- Hollow motor shaft of a small robot joint drive; it turns the first gear.
- Depths run back from the drive's output face.
- Sun gear: 14.5 mm outside, 16.25 to 22 mm deep, bonded on; its hole is 12 mm with two flats 11 mm apart.
- Two ball bearings 12 x 21 x 5, from 22 to 32 mm; their housing ends at 33.5 mm.
- Motor's magnet ring: 29 mm bore, from 26 to 35 mm, overhanging that housing.
- Encoder ring: 15 mm bore, 38 to 40 mm.
- Inside runs an 8 mm tube that turns separately, with a 12 mm magnet ring from 38 to 40 mm.
- Duty: 1 N m peak, 640 rad/s.
- Quantity: 200 a year.

Everything sits on this one axis, so I turn it from 42CrMo4 in two chuckings; only the two flats are milled. A 9 mm bore clears the tube by half a millimetre and leaves 1.5 mm of wall under the bearings, 1.0 mm at the flats. At 1 N m the wall there sees about 6 MPa of shear, so the thin wall is stiff enough in steel. It also grows with heat as the bearing rings do.

A 14.5 mm shoulder stops the bearings at one end and the bonded sun gear holds them at the other, which saves a nut. If the flats ended at 22 mm, the gear would stop on their ends, and as each bearing may be 0.12 mm under its width, a gap of up to 0.24 mm would be left. So the flats run on to 22.5 mm, and the gear is pressed against the bearing until its bond has set.

Behind the bearing housing the shaft widens into a thin disc for the magnet ring. There is room for only 0.5 mm of centring land, of which the chamfer leaves 0.2 mm, so the ring is bonded mainly to a lip 1 mm high. That face, about 92 mm², carries 1,000 / 15 = 67 N, or 0.7 MPa. Running true depends on a bonding jig. A 13 mm recess at the end clears the inner magnet.

The part in FreeCAD (millimetres):

```python
"""Small rotor shaft."""

import math
import FreeCAD as App
import Part
from FreeCAD import Vector

BOND = 0.04
LEAD = 0.5
BALL_PRESS = 0.01


class Driver:
    """A driver board, with the parts that are sized by it."""
    def __init__(self, tube, ball, rotor_magnet, output_magnet, sun):
        self.tube = tube  # centre tube: outside, bore
        self.ball = ball  # rotor bearing: number, bore, outside, width
        self.rotor_magnet = rotor_magnet  # encoder ring: bore, outside
        self.output_magnet = output_magnet
        self.sun = sun  # outside, bore, across the flats of its bore


class Drive:
    """One size of joint module. Depths run back from the output flange's face, which is z = 0."""
    def __init__(self, length, wall, cross, gear, first_stage, stator, yoke, web, floor, driver):
        self.length = length
        self.wall = wall  # depth of the output bearing
        self.cross = cross  # crossed-roller bearing: bore, outside, width
        self.gear = gear  # gear set: outside, ring bore, length
        self.first_stage = first_stage  # its ring bore, and the length of its sun
        self.stator = stator  # outside, bore, stack, end turns
        self.yoke = yoke  # bore of the rotor's magnet yoke
        self.web = web
        self.floor = floor
        self.driver = driver

    gear_at = property(lambda d: d.wall + d.cross[2])
    bulkhead_at = property(lambda d: d.gear_at + d.gear[2])
    sun_at = property(lambda d: d.bulkhead_at - d.first_stage[1])
    stack_at = property(lambda d: d.bulkhead_at + d.web + 0.5 + d.stator[3])
    stack_end = property(lambda d: d.stack_at + d.stator[2])
    balls_end = property(lambda d: d.bulkhead_at + 2 * d.driver.ball[3])
    disc_at = property(lambda d: d.balls_end + HUB_LIP + 1)
    ledge_at = property(lambda d: d.length - d.floor - PAD)
    magnet_at = property(lambda d: d.ledge_at - BOARD - SENSOR_GAP - MAGNET)
    tube_end = property(lambda d: d.magnet_at + MAGNET)


BOARD = 1.6
PAD = 1
MAGNET = 2
SENSOR_GAP = 1.9
HUB_LIP = 1.5
SMALL_DRIVER = Driver(tube=(8, 6), ball=(6801, 12, 21, 5), rotor_magnet=(15, 21), output_magnet=12, sun=(14.5, 12, 11))
SMALL = Drive(length=48, wall=5.5, cross=(30, 41, 5), gear=(52, 42, 11.5), first_stage=(42, 5.75),
              stator=(53, 35, 9, 1.5), yoke=29, web=2, floor=3.5, driver=SMALL_DRIVER)


def chamfered(points):
    """A profile of (r, z) or (r, z, chamfer), with its corners cut."""
    out = []
    for before, point, after in zip(points[-1:] + points, points, points[1:] + points[:1]):
        if len(point) == 2:
            out.append(point)
            continue
        for other in (before, after):
            share = point[2] / math.dist(point[:2], other[:2])
            out.append((point[0] + (other[0] - point[0]) * share, point[1] + (other[1] - point[1]) * share))
    return out


def spun(profile):
    """A profile of (r, z) revolved about the z axis."""
    points = [Vector(r, 0, z) for r, z in chamfered(profile)]
    face = Part.Face(Part.makePolygon(points + points[:1]))
    return face.revolve(Vector(0, 0, 0), Vector(0, 0, 1), 360)


def rotor_shaft_profile(d):
    b = d.driver
    inside, shaft, shoulder, yoke = (b.tube[0] + 1) / 2, (b.ball[1] + BALL_PRESS) / 2, b.sun[0] / 2, (d.yoke - BOND) / 2
    nose, spigot, room = (b.sun[1] + BALL_PRESS) / 2, (b.rotor_magnet[0] - BOND) / 2, (b.output_magnet + 1) / 2
    lip_end = min(d.stack_end + 1, d.magnet_at)
    boss = [(b.rotor_magnet[0] / 2 + 1.5, -lip_end), (b.rotor_magnet[0] / 2 + 1.5, -d.magnet_at)] if d.magnet_at > lip_end else []
    step = [(nose, -d.bulkhead_at - 0.5), (shaft, -d.bulkhead_at - 0.5, LEAD)] if nose < shaft else []
    return [(inside, -d.sun_at), (nose, -d.sun_at, LEAD), *step, (shaft, -d.balls_end), (shoulder, -d.balls_end), (shoulder, -d.disc_at), (yoke, -d.disc_at, 0.3),
            (yoke, -d.stack_end), (yoke + 1, -d.stack_end), (yoke + 1, -lip_end), *boss, (spigot, -d.magnet_at), (spigot, -d.tube_end, 0.3),
            (room, -d.tube_end), (room, -d.disc_at - 3), (inside, -d.disc_at - 3)]


d = SMALL

shaft = spun(rotor_shaft_profile(d))
depth = d.bulkhead_at + 0.5
for way in (-1, 1):
    # the flats run on under the first bearing, so that the sun gear seats on it
    x = way * (d.driver.sun[2] / 2 + 2)
    shaft = shaft.cut(Part.makeBox(4, d.yoke, depth, Vector(x - 2, -d.yoke / 2, -depth)))

result = shaft
Part.show(result)
```
